- Front half of a toy robot's snout. It houses a small sound board and lets the sound out.
- Datum: the front face of a cross beam, midway between two mounting pins at x = ±8 mm; y up, z forward.
- Mounting: 4.8 mm pins pointing forward. Kit hole: 4.9 mm, counterbored 6.2 × 0.8 mm in both faces, in a piece 7.8 mm thick. The beam reaches down to y = −3.7 mm.
- Board: 35 × 15 × 1.2 mm, centred at y = −14.6 mm, rear face at z = 0.2 mm, with 4.6 mm holes at x = ±13 mm. It carries a sounder in front.
- A rear cover meets the shell at z = 0.2 mm and follows its outline. Two 2.2 mm tapping screws pass cover and board holes and end at z = 4.3 mm.
- Side rails stand 56 mm apart. On the robot's right a further rail runs beside the cover: its inner face is at x = −20.1 mm, it spans y = −27.7 to −20.3 mm, and it ends 0.2 mm behind the datum.
- The robot may push it against a wall with 5 N.
- 30,000 a year, indoors.

A light, visible housing with clean detail is a job for moulded ABS. The shell is 40 mm wide and 23 mm high at its rim, which leaves room round the 35 × 15 mm board. It narrows to 39.4 × 12.5 mm over a depth of 14.9 mm, so it looks like a snout and draws forward out of the mould. Its side walls are 1.5 mm, and about 0.8 to 1.1 mm where the side panels are sunk.

A lug, one beam thick, stands above the body. It has three kit holes, of which the outer two take the pins.

Two 6.0 mm posts stop the board. Their 4.4 mm spigots pass its holes and locate it and the cover. A 1.75 mm pilot in each takes the screw and runs 13 mm deep, which also cores the post.

Sound leaves through four slots, 1.6 × 5.2 mm, in a sunk panel on each side. One slide per side forms panel and slots.

The part in FreeCAD (millimetres):

```python
"""Nose shell. Its origin is the centre of the lug's middle hole, 4.1 mm ahead of the brief's datum; y points up and z forward."""

import math
import FreeCAD as App
import Part
from FreeCAD import Vector

PITCH = 8
PLAY = 0.1  # each piece stays this far inside its grid cell
BEAM_W, BEAM_T = 7.4, 7.8
HOLE_D, CBORE_D, CBORE_H = 4.9, 6.2, 0.8  # the system's pin hole
DRAFT = 0.6
SLOPE = math.tan(math.radians(DRAFT))
RECESS_W, RECESS_RING, RECESS_H = 5.2, 7.4, 2.8  # waisted recess between two holes
PILOT_D = 1.75
BOSS_D = 6.4
SPIGOT_D = 4.4
SPIGOT_H = 0.8
NOSE_ROWS = [(-3.9, 40, -4.1, -27.2), (1, 39.8, -4.6, -25.8), (6, 39.6, -5.9, -23.4), (11, 39.4, -8, -20.5)]  # z, width, top, bottom
NOSE_WALL = 1.5
NOSE_CORNER = 1.8
NOSE_MID = -14.6
NOSE_SCREWS = [(-13, NOSE_MID), (13, NOSE_MID)]
NOSE_BOARD = (35, 15, 1.2)
NOSE_STEP, NOSE_PANEL, NOSE_PANEL_RIM = -6.4, 0.5, 1.3  # floor of the step before the lug; depth and rim of the side panels
VENTS, VENT_PITCH, VENT_H, VENT_L, VENT_AT = 4, 2.7, 1.6, 5.2, 6.6


def rounded_rectangle(wide, top, bottom, radius, z):
    """A wire at height z, centred on x = 0, with rounded corners."""
    x = wide / 2 - radius
    corners = [(0, x, top - radius), (90, -x, top - radius), (180, -x, bottom + radius), (270, x, bottom + radius)]
    arcs = []
    for start, cx, cy in corners:
        angles = [math.radians(start + turn) for turn in (0, 45, 90)]
        arcs.append([Vector(cx + radius * math.cos(a), cy + radius * math.sin(a), z) for a in angles])
    edges = []
    for arc, following in zip(arcs, arcs[1:] + arcs[:1]):
        edges.append(Part.Arc(*arc).toShape())
        edges.append(Part.makeLine(arc[2], following[0]))
    return Part.Wire(edges)


def pin_hole(beyond=PLAY):
    """The pin hole with both counterbores, narrowest in its middle."""
    seat, mouth = BEAM_T / 2 - CBORE_H, BEAM_T / 2 + beyond
    half = [(HOLE_D / 2 + SLOPE * seat, seat), (CBORE_D / 2, seat), (CBORE_D / 2 + SLOPE * (mouth - seat), mouth), (0, mouth)]
    profile = [(r, -z) for r, z in half[::-1]] + [(HOLE_D / 2, 0)] + half
    points = [Vector(r, 0, z) for r, z in profile]
    face = Part.Face(Part.makePolygon(points + points[:1]))
    return face.revolve(Vector(0, 0, 0), Vector(0, 0, 1), 360)


def recess_section(z, inset=0):
    y = RECESS_W / 2 - inset
    ring = RECESS_RING / 2 + inset
    x = PITCH / 2 - math.sqrt(ring**2 - y**2)
    waist = PITCH / 2 - ring
    a, b, c, d = Vector(x, -y, z), Vector(x, y, z), Vector(-x, y, z), Vector(-x, -y, z)
    return Part.Wire([
        Part.Arc(a, Vector(waist, 0, z), b).toShape(),
        Part.makeLine(b, c),
        Part.Arc(c, Vector(-waist, 0, z), d).toShape(),
        Part.makeLine(d, a),
    ])


def recesses():
    """The waisted recess between two holes, in both faces."""
    sections = [recess_section(BEAM_T / 2 - RECESS_H, SLOPE * RECESS_H), recess_section(BEAM_T / 2)]
    recess = Part.makeLoft(sections, True, True)
    return [recess, recess.mirror(Vector(0, 0, 0), Vector(0, 0, 1))]


NOSE_SPLIT = NOSE_ROWS[0][0]
NOSE_HOLES = [(k * PITCH, 0, 0) for k in (-1, 0, 1)]


def nose_section(z, wide, top, bottom, wall=0):
    return rounded_rectangle(wide - 2 * wall, top - 1.1 * wall, bottom + 1.1 * wall, NOSE_CORNER - 0.8 * wall, z)


def nose_step(wall=0):
    """The step in the shell's top before the lug, or with a wall what the room gives up for it."""
    base, height = BEAM_T / 2 - wall, PITCH + wall
    sections = []
    for z, grow in ((base, 0), (base + height, SLOPE * height)):
        x = PITCH + wall + BEAM_W / 2 + grow
        low = NOSE_STEP - wall - grow
        high = NOSE_STEP - wall + PITCH + grow
        points = [Vector(-x, low, z), Vector(x, low, z), Vector(x, high, z), Vector(-x, high, z)]
        sections.append(Part.makePolygon(points + points[:1]))
    return Part.makeLoft(sections, True, True)


def nose_body(wall=0):
    """The shell's outside, or with a wall its room."""
    body = Part.makeLoft([nose_section(*r, wall) for r in NOSE_ROWS], True, False, False, 8)
    body = body.cut(nose_step(wall))
    if wall:
        body = body.cut(Part.makeBox(50, 50, 10, Vector(-25, -40, NOSE_ROWS[-1][0] - wall)))
    return body


def side_panel(side):
    """The sunk panel in one side of the shell, with its vents."""
    front, floor = NOSE_ROWS[-1][0] - NOSE_PANEL_RIM, NOSE_ROWS[-1][1] / 2 - NOSE_PANEL + PLAY
    rows = [(min(max(z, NOSE_SPLIT + NOSE_PANEL_RIM), front), top, bottom) for z, _, top, bottom in NOSE_ROWS]
    x = side * floor
    above = [Vector(x, top - NOSE_PANEL_RIM, z) for z, top, _ in rows]
    below = [Vector(x, bottom + NOSE_PANEL_RIM, z) for z, _, bottom in rows[::-1]]
    upper, lower = Part.BSplineCurve(), Part.BSplineCurve()
    upper.interpolate(above)
    lower.interpolate(below)
    outline = Part.Wire([
        upper.toShape(),
        Part.makeLine(above[-1], below[0]),
        lower.toShape(),
        Part.makeLine(below[-1], above[0]),
    ])
    panel = Part.Face(outline).extrude(Vector(side * NOSE_WALL, 0, 0))

    vents = []
    r = VENT_H / 2
    low, high = VENT_AT - VENT_L / 2, VENT_AT + VENT_L / 2
    for k in range(VENTS):
        y = NOSE_MID + 0.3 + (k - (VENTS - 1) / 2) * VENT_PITCH
        a, b = Vector(x, y + r, low + r), Vector(x, y + r, high - r)
        c, d = Vector(x, y - r, high - r), Vector(x, y - r, low + r)
        slot = Part.Wire([
            Part.makeLine(a, b),
            Part.Arc(b, Vector(x, y, high), c).toShape(),
            Part.makeLine(c, d),
            Part.Arc(d, Vector(x, y, low), a).toShape(),
        ])
        vents.append(Part.Face(slot).extrude(Vector(-side * NOSE_WALL, 0, 0)))
    return panel.fuse(vents)


def lug_recesses():
    return [recess.translated(Vector(s * PITCH / 2, 0, 0)) for s in (-1, 1) for recess in recesses()]


def lug_section(z, inset=0):
    top, bottom = BEAM_W / 2 - inset, -1.5 * BEAM_W + inset
    return rounded_rectangle(2 * PITCH + BEAM_W + 0.2 - 2 * inset, top, bottom, BEAM_W / 2 - inset, z)


shelf = NOSE_SPLIT + NOSE_BOARD[2]

# the lug
lug = Part.makeLoft([lug_section(NOSE_SPLIT), lug_section(NOSE_SPLIT + BEAM_T, SLOPE * BEAM_T)], True, True)
shell = nose_body().fuse(lug).removeSplitter()
shell = shell.cut(nose_body(NOSE_WALL))
shell = shell.cut([pin_hole().translated(Vector(*p)) for p in NOSE_HOLES])
shell = shell.cut(lug_recesses())

posts, pilots = [], []
post_h = NOSE_ROWS[-1][0] - NOSE_WALL / 2 - shelf
post_r = (BOSS_D - 0.4) / 2
spigot_h = NOSE_BOARD[2] + SPIGOT_H
for x, y in NOSE_SCREWS:
    end = Vector(x, y, shelf - spigot_h)
    posts.append(Part.makeCone(post_r, post_r + SLOPE * post_h, post_h, Vector(x, y, shelf)))
    posts.append(Part.makeCylinder(SPIGOT_D / 2, spigot_h, end))
    pilots.append(Part.makeCone(PILOT_D / 2, PILOT_D / 2 - SLOPE * 13, 13, end))
shell = shell.fuse(posts).removeSplitter()
shell = shell.cut(pilots)
shell = shell.cut([side_panel(side) for side in (-1, 1)])

result = shell.removeSplitter()
Part.show(result)
```
